Please design the pin on which a drone's arm folds. Measure from the outer face of the near cheek. That cheek fills 0 to 4.4 mm and has a 10 mm bore. The arm's knuckle turns on two plastic bushes of 8.04 mm bore, each 5.5 mm long, whose outer ends lie at 4.6 and 46.6 mm. In the far cheek sits a nut: a plain 8.02 mm socket from 47 to 50.16 mm with a flat floor, then an M5 thread from 51.2 to 55.6 mm.

The arm must keep its 0.3 mm of end float however hard the pin is tightened. If the arm's lock carried nothing, the rotor's 93 N m would load the pin with 2 kN sideways at each cheek. It is out in spray and wash water, and is removed from one side with a hand tool. We need 18,000 a year.

Tightening must not pinch the cheeks, so this is a shoulder bolt. Its shoulder lies 50.36 mm under the head and meets the floor of the nut's socket, which is 50.16 mm deep. Bolt and nut then lock against each other while the head still stands 0.2 mm clear of the near cheek, and the distance between the cheeks stays as it is. Without that gap, a casting 0.2 mm too wide over its cheeks would be pinched by 0.2 mm, and only 0.1 mm of end float would be left.

A collar of 9.97 mm, 4.4 mm long, spans the gap, fills the near cheek's bore for 4.2 mm and ends short of the bush. The shank is 7.97 mm: it runs in the bushes and enters the nut's socket, so the M5 thread takes no side load. At 2 kN the shank sees about 40 MPa in shear, and the collar bears on the cheek with 48 MPa. Bending is the harder load: from the middle of the collar's seat in the cheek to the middle of the bush is 5.25 mm, which makes 10.5 N m and about 210 MPa in the shank.

The head is 13 mm across and 3.5 mm high with a 4 mm hexagon socket. Stainless 304 stands the spray. Soft, it yields at about 205 MPa, which is too little for the bending, so the bolt is made from drawn wire to class A2-70, which yields at 450 MPa. At 18,000 a year it is cold headed with its socket and the thread is rolled; collar and shank are ground, as they are the fits.

The part in CadQuery (millimetres):

```python
"""Pivot bolt. Shoulder bolt, M5; Z = 0 is under its head; the brief's depths run toward -Z from the near cheek's face, at -PIN_HEAD_GAP. Its collar bears in the near cheek, and its shank in the nut inside the far one."""

import math

import cadquery as cq

CHEEK_OUT = 25.5
STUB_WALL = 4.2
PIN_D, PIN_HEAD_D, PIN_HEAD_H, PIN_THREAD_D, PIN_PITCH, PIN_SOCKET = 8, 13, 3.5, 5, 0.8, (4, 2.5)
CHEEK_BORE = 10
NUT_FLANGE_T = 4.4
NUT_SLEEVE = (PIN_D + 0.02, 3.2)
PIN_SEAT = CHEEK_OUT + 0.08
PIN_SHANK_D = PIN_D - 0.03
PIN_COLLAR_D = CHEEK_BORE - 0.03
PIN_HEAD_GAP = 0.2  # keeps the head off a cheek that is cast too wide, so that tightening doesn't pinch it
PIN_COLLAR_L = STUB_WALL + PIN_HEAD_GAP
PIN_SHOULDER, PIN_L = 2 * PIN_SEAT - STUB_WALL + NUT_SLEEVE[1] + PIN_HEAD_GAP, 2 * PIN_SEAT + NUT_FLANGE_T + PIN_HEAD_GAP


r, collar, thread, root, (flats, deep) = PIN_SHANK_D / 2, PIN_COLLAR_D / 2, PIN_THREAD_D / 2, (PIN_THREAD_D - 0.65 * PIN_PITCH) / 2, PIN_SOCKET
bolt = (
    cq.Workplane("XZ")
    .polyline([(0, PIN_HEAD_H), (PIN_HEAD_D / 2 - 0.5, PIN_HEAD_H), (PIN_HEAD_D / 2, PIN_HEAD_H - 0.5), (PIN_HEAD_D / 2, 0), (collar, 0),
               (collar, 0.3 - PIN_COLLAR_L), (collar - 0.3, -PIN_COLLAR_L), (r, -PIN_COLLAR_L), (r, 0.3 - PIN_SHOULDER), (r - 0.3, -PIN_SHOULDER),
               (root, -PIN_SHOULDER), (root, -PIN_SHOULDER - PIN_PITCH), (thread, -PIN_SHOULDER - PIN_PITCH), (thread, 0.5 - PIN_L),
               (thread - 0.5, -PIN_L), (0, -PIN_L)])
    .close()
    .revolve(360, (0, 0, 0), (0, 1, 0))
)
socket = (
    cq.Workplane("XY", origin=(0, 0, PIN_HEAD_H))
    .polygon(6, flats / math.cos(math.pi / 6))
    .extrude(-deep)
)

result = bolt.cut(socket)
```
